Body and handle of a hand-held air hammer. Datum: centre of the front mouth, x rearwards, y up, in mm.

- Barrel: M40 × 1.5 over the first 19, Ø38 seal bore from x 65. 60 N m clamps it against Ø35 valve blocks at x 96; lock it.
- Throttle bushing, y −43, from x 51: Ø14 to 68.4, Ø13 to 78.5, Ø12 to 90.5; spring seat Ø8 at 94; cross pin Ø2.5 at x 55.5, y −37.5.
- Trigger: 14 × 22.5, y −29 to −51.5, sliding to x 51.
- Inlet bushing from below, x 100.5: Ø17.2 collar, M14 × 1, clamping a 43.5 × 24 plate at y −123.
- Rubber grip, 2 thick, round the handle from the neck down to the base flange at y −118.5. Foam silencer pad, Ø20 × 6, at x 79.5, squeezed to 4.5 above the plate.
- Air, 6.2 bar: inlet to x 83–90.5; bushing port x 75.5 up to the bore; exhaust from x 17–63 past the bushing at x 58.5–67.5 to vents at x 79.5.

Keep it light and under 60 wide. Wet sites; 10,000 a year.

Low weight and many air passages call for cast aluminium, A356. I choose gravity die-casting, because the neck is 23 mm wide and more and must be fed well to hold 6.2 bar. The die parts in the middle plane, and the neck's front and the head's underside are crowned for draft.

The barrel's torque gives about 60 / (0.2 × 0.04) = 7.5 kN. Round the thread the wall is 5.5 mm, or 786 mm², so the pull there is about 10 MPa.

The passages are straight drillings. Supply, 7 mm, leans 12° from the inlet to the throttle chamber. Exhaust, 7.5 mm, leans 15° and crosses the throttle bore on its way down to a cored chamber above the vents. The 5.5 mm feed is drilled from the top through an 8 mm hole, which then takes the screw that locks the barrel. The throttle bore steps down rearwards, so that O-rings pass the cross holes without being cut. Powder coat keeps out the wet.

CAD program (CadQuery, mm):

```python
"""Housing."""

from math import atan2, cos, exp, pi, radians, sin, sqrt, tan
import cadquery as cq

EDGE = 0.5
MOUTH_D, HEAD_D, HEAD_X, HEAD_END, HEAD_R, HEAD_DOME, BELLY_Y = 51, 52, 34, 105.5, 11, 3, -26.5
NECK_X, NECK_W, NECK_Y = 45.5, 23, -56
BASE_Y, BASE_T, BASE_FRONT, BASE_REAR, BASE_W = -124, 5.5, 62.5, 114, 30
THREAD_D = 40
SEAL_D, SEAL_X, WALL_X, RECESS_D = 38, 65, 96, 27  # seal bore, end wall and its cast relief
FEED_X = 75.5
FEED_D = 5.5
LOCK_D = 8
DUCT_D, DUCT_Y = 16.5, -102  # cored exhaust chamber
EXHAUST_D, EXHAUST_LEAN, EXHAUST_X = 7.5, 15, 62.5  # exhaust drilling, where it crosses the throttle
SUPPLY_D, SUPPLY_LEAN, SUPPLY_X = 7, 12, 87  # supply drilling, where it meets the throttle
GRIP_T, GRIP_W, GRIP_FRONT, GRIP_RAKE, GRIP_REAR = 2, (26, 29), 65.5, 5, 113
BOSS_H, BOSS_Y = 1, -82  # under the grip, the handle's back swells round the inlet
FINGER_PITCH, FINGER_DEPTH, FINGER_Y = 19, 2.5, -60
GRIP_EDGE = [(48, -66), (59, -61), (70, -53), (80, -42), (88, -33.5), (97, -28.5), (108, -27)]
PLATE_X, PLATE_W, PLATE_T, PLATE_SUNK = (67.5, 111), 24, 1.52, 1
VENT_X = 79.5
PAD_D, PAD_T, PAD_SQUEEZE = 20, 6, 1.5  # open-cell foam of 30 pores an inch
INLET_X = 100.5
COLLAR_BORE, COLLAR_L = 17.5, 10.5  # a plain collar walls the port, and is piloted in the handle
INLET_D = 14
INLET_P = 1
INLET_L = 25
THROTTLE_Y, TRAVEL = -43, 4
TRIGGER_X = 35
TRIGGER_L = 12
TRIGGER_W = 14
TRIGGER_TOP = -29
TRIGGER_LOW = -51.5
TRIGGER_REAR = TRIGGER_X + TRIGGER_L
PIN_D = 2.5
PIN_X = 55.5
PIN_OFF = 5.5
BUSH_X = TRIGGER_REAR + TRAVEL
CHAMBER_X = 90.5
BUSH_STEPS = ((14, 68.4), (13, 78.5), (12, CHAMBER_X))  # throttle bore as (d, x), stepped so that the O-rings clear the cross holes
POCKET_D, POCKET_X = 8, 94  # seat of the throttle spring
PLATE_Y = BASE_Y + PLATE_SUNK
GRIP_Y = BASE_Y + BASE_T
COLLAR_DEPTH = COLLAR_L - PLATE_T + 0.5
INLET_TAP = INLET_L - PLATE_T + 1.5 * INLET_P
INLET_DEPTH = INLET_TAP + 1.5 * INLET_P
FEED_END = THROTTLE_Y + 4.5


def polar(r, angle):
    return r * cos(radians(angle)), r * sin(radians(angle))


def passage(x, lean, start, end):
    """Start, direction and length of a drilling that leans forward and passes the throttle's axis at x."""
    way = cq.Vector(*polar(1, 90 + lean), 0)
    return cq.Vector(x, THROTTLE_Y, 0) + way * ((start - THROTTLE_Y) / way.y), way, (end - start) / way.y


EXHAUST = passage(EXHAUST_X, EXHAUST_LEAN, DUCT_Y - 1.5, -17)
SUPPLY = passage(SUPPLY_X, SUPPLY_LEAN, PLATE_Y + INLET_DEPTH - 1, THROTTLE_Y - 1)


def turn(outline):
    """Closes an outline of (x, diameter) along the axis and revolves it about X."""
    points = [(outline[0][0], 0), *[(x, d / 2) for x, d in outline], (outline[-1][0], 0)]
    return cq.Workplane("XY").polyline(points).close().revolve(360, (0, 0, 0), (1, 0, 0))


def drill(at, along, d, depth, point=0):
    """The tool that cuts a hole; point is the drill's angle, or 0 for a flat floor."""
    at, along = cq.Vector(at), cq.Vector(along)
    tool = cq.Workplane(obj=cq.Solid.makeCylinder(d / 2, depth, at, along))
    if point:
        tip = cq.Solid.makeCone(d / 2, 0, d / 2 / tan(radians(point / 2)), at + along * depth, along)
        tool = tool.union(cq.Workplane(obj=tip))
    return tool


def oval(y, front, rear, width, full=0.63):
    """A section of the handle in four quarters, a little fuller than an ellipse."""
    middle = cq.Vector((front + rear) / 2, y, 0)
    edges = []
    for u, v, way in ((1, 1, 1), (-1, 1, -1), (-1, -1, 1), (1, -1, -1)):
        a = cq.Vector(u * (rear - front) / 2, 0, 0)
        b = cq.Vector(0, 0, v * width / 2)
        edges.append(cq.Edge.makeBezier([middle + p for p in (a, a + b * full, b + a * full, b)][::way]))
    return cq.Wire.assembleEdges(edges)


def handle(inset, boss=0):
    """The handle's flowing body, inset from the grip's skin: raked front with finger grooves, arched back that flares at the web."""
    sections = []
    for y in range(-22, -122, -3):
        up = y - GRIP_Y
        front = GRIP_FRONT - up * tan(radians(GRIP_RAKE)) - FINGER_DEPTH * cos(pi * (y - FINGER_Y) / FINGER_PITCH) ** 2
        rear = GRIP_REAR - up**2 / 440 + 6 * exp((y - BELLY_Y) / 5) + boss / (1 + exp((y - BOSS_Y) / 5))
        width = GRIP_W[1] + (GRIP_W[0] - GRIP_W[1]) * (up / 90) ** 2
        sections.append(oval(y, front + inset, rear - inset, width - 2 * inset))
    return cq.Workplane(obj=cq.Solid.makeLoft(sections))


def grip_zone():
    """The room between neck and base flange in which the grip lies; both its ends have draft."""
    def outline(z):
        edge = [(x, y + abs(z) / 30) for x, y in GRIP_EDGE]
        low = GRIP_Y - abs(z) / 30
        return (
            cq.Workplane("XY", origin=(0, 0, z))
            .spline(edge)
            .lineTo(130, edge[-1][1])
            .lineTo(130, low)
            .lineTo(edge[0][0], low)
            .close()
            .val()
        )
    return cq.Workplane(obj=cq.Solid.makeLoft([outline(z) for z in (-30, 0, 30)], True))


def head_block():
    """The head seen from above has straight sides, round corners and a domed back; its top is revolved, its lower half straight."""
    r = HEAD_D / 2
    dome_r = (r**2 + HEAD_DOME**2) / (2 * HEAD_DOME)
    dome_x = HEAD_END - dome_r
    corner_x = dome_x + sqrt((dome_r - HEAD_R) ** 2 - (r - HEAD_R) ** 2)
    scale = dome_r / (dome_r - HEAD_R)
    tip_x, tip_z = dome_x + (corner_x - dome_x) * scale, (r - HEAD_R) * scale
    top = (
        cq.Workplane("XZ")
        .moveTo(HEAD_X - 2, 0)
        .lineTo(HEAD_X - 2, r)
        .lineTo(corner_x, r)
        .tangentArcPoint((tip_x, tip_z), relative=False)
        .tangentArcPoint((HEAD_END, 0), relative=False)
        .close()
        .revolve(180, (1, 0, 0), (0, 0, 0))
    )
    low = (
        cq.Workplane("XZ")
        .moveTo(HEAD_X - 2, -r)
        .lineTo(HEAD_X - 2, r)
        .lineTo(corner_x, r)
        .tangentArcPoint((tip_x, tip_z), relative=False)
        .threePointArc((HEAD_END, 0), (tip_x, -tip_z))
        .tangentArcPoint((corner_x, -r), relative=False)
        .close()
        .extrude(30)
    )
    return top.union(low)


def neck_section(x, width, low):
    """A round-bottomed block that sweeps out into the head's underside."""
    w = width / 2
    start, end = BELLY_Y - 7, BELLY_Y + 3.8
    run, rise = end - start, 20 - w
    r = (run**2 + rise**2) / (2 * rise)
    half = atan2(rise, run)
    mid_y, mid_z = start + r * sin(half), w + r * (1 - cos(half))
    return (
        cq.Workplane("YZ", origin=(x, 0, 0))
        .moveTo(start, w)
        .threePointArc((mid_y, mid_z), (end, 20))
        .lineTo(-20, 20)
        .lineTo(-20, -20)
        .lineTo(end, -20)
        .threePointArc((mid_y, -mid_z), (start, -w))
        .lineTo(low + w, -w)
        .threePointArc((low, 0), (low + w, w))
        .close()
        .val()
    )


def trigger_section(x, grow):
    low, top, w = TRIGGER_LOW - grow, TRIGGER_TOP + grow, TRIGGER_W / 2 + grow
    r_low, r_top = 6 + grow, 3 + grow
    return (
        cq.Workplane("YZ", origin=(x, 0, 0))
        .moveTo(low + r_low, -w)
        .lineTo(top - r_top, -w)
        .tangentArcPoint((top, r_top - w), relative=False)
        .lineTo(top, w - r_top)
        .tangentArcPoint((top - r_top, w), relative=False)
        .lineTo(low + r_low, w)
        .tangentArcPoint((low, w - r_low), relative=False)
        .lineTo(low, r_low - w)
        .tangentArcPoint((low + r_low, -w), relative=False)
        .close()
        .val()
    )


def housing_skin():
    """The casting's outside: mouth, head, neck, handle and base flange."""
    zone = grip_zone()
    head = (
        head_block()
        .intersect(cq.Workplane("YZ").center(BELLY_Y + 70, 0).circle(70).extrude(200))  # crowned underside, for draft
        .edges()
        .filter(lambda e: e.Center().y < BELLY_Y + 6 and e.Center().x > HEAD_X)
        .fillet(4.5)
        .intersect(turn([(HEAD_X, HEAD_D), (HEAD_X + 6, 72), (120, 72)]))
    )
    neck_ends = [neck_section(NECK_X - 1, NECK_W, NECK_Y), neck_section(HEAD_END, NECK_W + 4, NECK_Y - 17)]
    neck = (
        cq.Workplane(obj=cq.Solid.makeLoft(neck_ends, True))
        .intersect(cq.Workplane("XZ").center(NECK_X + 150, 0).circle(150).extrude(100))  # crowned front, for draft
        .intersect(cq.Workplane("XZ").slot2D(2 * (HEAD_END - 3), 42).extrude(80))
        .cut(zone)
    )
    flange = (
        cq.Workplane("XZ", origin=((BASE_FRONT + BASE_REAR) / 2, GRIP_Y + 1, 0))
        .slot2D(BASE_REAR - BASE_FRONT, BASE_W)
        .extrude(BASE_T + 1)
        .faces("<Y")
        .edges()
        .fillet(1.5)
        .cut(zone)
    )
    skin = turn([(0, MOUTH_D - 2 * EDGE), (EDGE, MOUTH_D), (HEAD_X, HEAD_D)])
    for part in (head, neck, handle(GRIP_T, BOSS_H), flange):
        skin = skin.union(part)
    return skin


def handle_cores():
    """The plate's recess, and behind it the pad's pocket and the exhaust chamber"""
    length = PLATE_X[1] - PLATE_X[0]
    cores = (
        cq.Workplane("XZ", origin=(sum(PLATE_X) / 2, BASE_Y, 0))
        .slot2D(length + 2 * 0.4, PLATE_W + 2 * 0.4)
        .workplane(offset=-PLATE_SUNK)
        .slot2D(length + 2 * 0.3, PLATE_W + 2 * 0.3)
        .loft()
    )
    for d, top in ((PAD_D + 0.4, PLATE_Y + PAD_T - PAD_SQUEEZE), (DUCT_D, DUCT_Y)):
        height = top - PLATE_Y
        core = cq.Solid.makeCone(
            d / 2, d / 2 - height * tan(radians(2)), height, cq.Vector(VENT_X, PLATE_Y, 0), cq.Vector(0, 1, 0)
        )
        cores = cores.union(cq.Workplane(obj=core))
    return cores.faces(">Y").edges().fillet(1.5)


def bore_core():
    """The barrel's bore as cast; its end is left as the end wall's relief."""
    return turn([(0, SEAL_D - 1.5), (WALL_X - 2.5, SEAL_D - 6), (WALL_X + 1, RECESS_D - 2)])


def trigger_pocket():
    return cq.Workplane(obj=cq.Solid.makeLoft([trigger_section(NECK_X - 1, 0.75), trigger_section(BUSH_X, 0.4)]))


HOUSING_BORE = [(SEAL_X - 3, THREAD_D), (SEAL_X, SEAL_D), (WALL_X, SEAL_D)]

housing = (
    housing_skin()
    .cut(handle_cores())
    .cut(trigger_pocket())
    .cut(turn([(0, THREAD_D), *HOUSING_BORE]))
    .cut(bore_core())
)
for (d, x), point in zip((*BUSH_STEPS, (POCKET_D, POCKET_X)), (118, 118, 0, 0)):
    housing = housing.cut(drill((BUSH_X, THROTTLE_Y, 0), (1, 0, 0), d, x - BUSH_X, point))
housing = (
    housing
    .cut(drill((PIN_X, THROTTLE_Y + PIN_OFF, 15), (0, 0, -1), PIN_D, 30))
    .cut(drill((FEED_X, HEAD_D / 2, 0), (0, -1, 0), LOCK_D, 10))
    .cut(drill((FEED_X, 0, 0), (0, -1, 0), FEED_D, -FEED_END, 118))
)
for d, depth in ((COLLAR_BORE, COLLAR_DEPTH), (INLET_D, INLET_TAP), (INLET_D - INLET_P, INLET_DEPTH)):
    housing = housing.cut(drill((INLET_X, PLATE_Y, 0), (0, 1, 0), d, depth))
for d, (start, way, length) in ((EXHAUST_D, EXHAUST), (SUPPLY_D, SUPPLY)):
    housing = housing.cut(drill(start, way, d, length, 118))

result = housing
```
